Two parallel 3 mm plates form the upper arm of a small indoor robot, and this part, one a year, ties them together 47 mm apart between the shoulder and the elbow. Each plate is 20 mm wide and has a 4.5 mm hole for an M4 screw, 78 mm from the shoulder's axis and 48 mm from the elbow's, about which the forearm's parts sweep a radius of 41 mm. When the arm is caught from the side, the plates squeeze it with up to 130 N.

A plain round bar does this, sawn from 6061 rod to 47 mm. Its square ends set the plates' distance and keep them parallel.

The forearm's sweep leaves 7 mm round the axis. A 10 mm bar uses 5 of them, keeps 2 mm clear and still has 3 mm of wall round an M4 thread. Each end is tapped 10 mm deep, enough for an M4 x 10 screw through the plate. The 130 N squeeze amounts to about 2 MPa at the threaded ends, so stress decides nothing here. Black anodising finishes it.

The model, in CadQuery:

```python
"""Link spacer."""

import cadquery as cq

PITCH = {2.5: 0.45, 3: 0.5, 4: 0.7, 5: 0.8}
SERVO_H = 35
HORN_TOP = 6
WALL_T = 4
IDLER_BOSS_H = 2
WALL_Z = -SERVO_H - WALL_T
IDLER_Z = WALL_Z - IDLER_BOSS_H
SPACER_D = 10
SPACER_THREAD = 10


def tapped_hole(d, depth):
    """The tool of a blind tapped hole: the thread, three pitches of core hole and the drill's point."""
    core, floor = (d - PITCH[d]) / 2, depth + 3 * PITCH[d]
    return (
        cq.Workplane("XZ")
        .polyline([(0, 0), (d / 2, 0), (d / 2, depth), (core, depth), (core, floor - 0.6 * core), (0, floor)])
        .close()
        .revolve(360, (0, 0), (0, 1))
    )


SPACER_L = HORN_TOP - IDLER_Z

hole = tapped_hole(4, SPACER_THREAD)
spacer = (
    cq.Workplane("XY")
    .circle(SPACER_D / 2)
    .extrude(SPACER_L)
    .cut(hole)
    .cut(hole.mirror("XY", (0, 0, SPACER_L / 2)))
)

result = spacer
```
